In a welding wire feeder, the wire drive is live at welding voltage, about 39 V under load, while the steel tray beneath is part of the frame that people touch. That frame stands on rubber feet and has no earth lead. This part separates drive and tray, and supports the drive.

Sizes in mm on the tray, x back from the feeder's front, y from its centreline:
- Drive foot: x 82 to 180, y -64 to -14; the drive weighs about 4 kg.
- Two M6 screws at (95, -52) and (165, -52), each in an insulating bush 8.8 across.
- Ahead of the foot, live connector parts hang 12 above the tray, from x 42, out to y 17.
- The drive's motor, live as well, hangs 14 above the tray at its lowest, over x 75 to 187 and out to y 66.
- A gas valve stands from y 20 outward, at x 39 to 61. A stud end, 6 across, rises at (28, -68).
- Surface path from live metal to tray: at least 4.
- Warm, metal dust. 120 a year.

Metal dust settles on any ledge, so the plate has to reach past the foot and the connector's low parts as well as lie under them. It covers x 38 to 186 and y -70 to 18. Around the foot it stands out by at least 6 mm, which with the 4 mm thickness makes a surface path of 10 mm at the edge. Toward the front it runs on under the connector, so a loose strand there lands on insulation. It does not reach under all of the motor: from y 18 outward that hangs over bare tray with 14 mm of air between, so wire ends must be cleared from there.

Its edges stop 2 mm short of the gas valve and 7 mm short of the stud.

Phenolic laminate is stiff and keeps its thickness under clamped screws and warmth, where a soft plastic would creep and let the drive work loose. It comes as flat sheet, so milling the outline and drilling two 9 mm holes finishes it. The holes leave 0.1 mm round each bush; there the surface path is the plate's own 4 mm, just what is asked. Sheet sold as 4 mm may be a few tenths thinner and would miss it, so use only sheet that measures at least 4.0 mm. The corners have a 4 mm radius.

CAD program (OpenSCAD, mm):

```openscad
// Drive insulator.

$fn = 96;

DRIVE_SCREWS = [[95, -52], [165, -52]];
INSULATOR_X = [38, 186];
INSULATOR_Y = [-70, 18];
INSULATOR_T = 4;
BUSH_D = 9;
CORNER_R = 4;
eps = 0.01;

module bore(d, z0, z1) {
    translate([0, 0, z0 - eps])
        cylinder(d = d, h = z1 - z0 + 2 * eps);
}

module insulator_outline() {
    offset(r = CORNER_R)
        offset(delta = -CORNER_R)
            translate([INSULATOR_X[0], INSULATOR_Y[0]])
                square([INSULATOR_X[1] - INSULATOR_X[0], INSULATOR_Y[1] - INSULATOR_Y[0]]);
}

module insulator() {
    difference() {
        linear_extrude(INSULATOR_T)
            insulator_outline();
        for (p = DRIVE_SCREWS)
            translate(p)
                bore(BUSH_D, 0, INSULATOR_T);
    }
}

insulator();
```
